- Keeps a 20 mm hip pin from sliding out of its bearing in an exoskeleton's waist.
- The pin's end is flat, with an M8 thread in its centre. Datum: this end face.
- Around the pin lies a bronze bush flange, 32 mm outside and 20 mm in bore with a 0.5 mm chamfer, 0.2 mm below the datum.
- The part turns with the pin, through 30° in all, and rubs on that flange.
- Thrust: about 400 N, from 79 kg stopping at half a g on one leg.
- Room: a pocket in the waist belt, 35 mm across, ends 8 mm beyond the datum.
- Padding presses near it, so nothing may stick out.
- 20 a year.

A plain turned disc does this: 30 mm across, so it covers nearly all of the bush's flange and still clears the 35 mm pocket. The thrust spreads over about 330 mm², only 1.2 MPa.

It is 6 mm thick and leaves 2 mm to the belt. A countersunk M8 screw lies flush in it; the cone takes 4.5 mm of the thickness and 1.5 mm stays straight below. A cap head would stand 8 mm proud into the padding.

The disc is screwed hard against the pin's end, so the 0.2 mm to the flange remains as running play. As it rubs to and fro, the screw is set with threadlocker. Heat-treated 42CrMo4 gives a hard partner for the bronze. The thrust face is turned in the first holding and the part is blackened.

The model, in CadQuery:

```python
"""Roll cap."""

import cadquery as cq

CLEAR = {3: 3.4, 4: 4.5, 5: 5.5, 6: 6.6, 8: 9}
ROLL_CAP = (30, 6)
COUNTERSUNK = {4: (8.96, 0, 2.5), 5: (11.2, 0, 3), 6: (13.44, 0, 4), 8: (17.92, 0, 5)}

d, thick = ROLL_CAP
chamfer = 0.3

cap = (
    cq.Workplane("XY")
    .circle(d / 2)
    .extrude(thick)
    .edges("%CIRCLE")
    .chamfer(chamfer)
    .faces(">Z")
    .workplane()
    .cskHole(CLEAR[8], COUNTERSUNK[8][0], 90)
)

result = cap
```
